Forearm padding for a folding armrest; each chair has two, so 40 a year.

The armrest is a flat steel bar, 30 wide and 10 thick. On top of it lies an aluminium plate, 26 wide, 6.35 thick and 276 long with 6 mm corners, which the padding is bonded to. Measured from the padding's middle, the plate reaches 125 back and 151 forward; its front end is meant to stay visible.

A patient may press down with 300 N when getting up. Skin and disinfectant touch it daily, and no metal edge may be felt from above or from the side. The bar's underside must stay free for screws.

With daily wiping I want no seams and no separate cover, so it is self-skinning foam: the skin forms in the mould, and the mould's lid shapes the underside.

The pad is 280 × 54 × 33 mm. Underneath, a channel 31 wide and 7 deep drops over the bar, and a pocket above it takes the plate with up to 0.3 mm of room all round. The pocket runs out through the front end, where the plate shows.

Nearly 20 mm of foam remains above the plate. A patient getting up leans on a palm, not on the whole length: 300 N over some 80 × 26 mm of the plate is about 0.14 MPa. The plate lies under the foam and can't spread that load for it, so the foam must be ordered stiff enough to give no more than 10 mm, half its thickness, at 0.14 MPa; a softer one would let the plate be felt. Beside the bar the skirts are 11.5 mm thick and cover 7 of its 10 mm. That hides the upper edges, keeps the lower ones 12 mm in from the pad's side and leaves the underside open.

All walls have 2° of draft. The top edge is rounded to 4 mm, the corners to 6.

The model, in FreeCAD:

```python
"""Arm pad. Self-skinning foam; the bar lies in a channel, and the plate in a pocket above it."""

import math

import FreeCAD as App
import Part
from FreeCAD import Vector

PAD_DRAFT = 2
ARM_BAR_W = 30
ARM_PAD = (280, 54, 33)
ARM_PAD_SKIRT = 7
PAD_PLATE, PAD_PLATE_AHEAD = (276, 26, 6.35), 13  # its tongue shows in front of the pad


def rounded_rectangle(length, w, r, centre):
    """Wire of a rectangle with round corners, level, about centre."""
    x, y = length / 2, w / 2
    up = Vector(0, 0, 1)
    edges = [
        Part.makeLine(centre + Vector(x, r - y, 0), centre + Vector(x, y - r, 0)),
        Part.makeCircle(r, centre + Vector(x - r, y - r, 0), up, 0, 90),
        Part.makeLine(centre + Vector(x - r, y, 0), centre + Vector(r - x, y, 0)),
        Part.makeCircle(r, centre + Vector(r - x, y - r, 0), up, 90, 180),
        Part.makeLine(centre + Vector(-x, y - r, 0), centre + Vector(-x, r - y, 0)),
        Part.makeCircle(r, centre + Vector(r - x, r - y, 0), up, 180, 270),
        Part.makeLine(centre + Vector(r - x, -y, 0), centre + Vector(x - r, -y, 0)),
        Part.makeCircle(r, centre + Vector(x - r, r - y, 0), up, 270, 360),
    ]
    return Part.Wire(edges)


def drafted_block(length, w, h, r, base):
    """Block with round corners that narrows upwards by the draft."""
    inset = h * math.tan(math.radians(PAD_DRAFT))
    bottom = rounded_rectangle(length, w, r, base)
    top = rounded_rectangle(length - 2 * inset, w - 2 * inset, r - inset, base + Vector(0, 0, h))
    return Part.makeLoft([bottom, top], True, True)


length, w, h = ARM_PAD
part = drafted_block(length, w, h, 6, Vector(0, 0, 0))
top_edges = [e for e in part.Edges if all(abs(v.Z - h) < 1e-4 for v in e.Vertexes)]
part = part.makeFillet(4, top_edges)

# channel for the bar, open at both ends
x = -length / 2 - 1
y_low = (ARM_BAR_W + 1) / 2
y_high = y_low - ARM_PAD_SKIRT * math.tan(math.radians(PAD_DRAFT))
profile = Part.makePolygon([
    Vector(x, -y_low, 0),
    Vector(x, y_low, 0),
    Vector(x, y_high, ARM_PAD_SKIRT),
    Vector(x, -y_high, ARM_PAD_SKIRT),
    Vector(x, -y_low, 0),
])
channel = Part.Face(profile).extrude(Vector(length + 2, 0, 0))
part = part.cut(channel)

# pocket for the plate
pocket = drafted_block(PAD_PLATE[0] + 0.6, PAD_PLATE[1] + 0.6, PAD_PLATE[2], 6.3,
                       Vector(PAD_PLATE_AHEAD, 0, ARM_PAD_SKIRT))
part = part.cut(pocket)

result = part
Part.show(result)
```
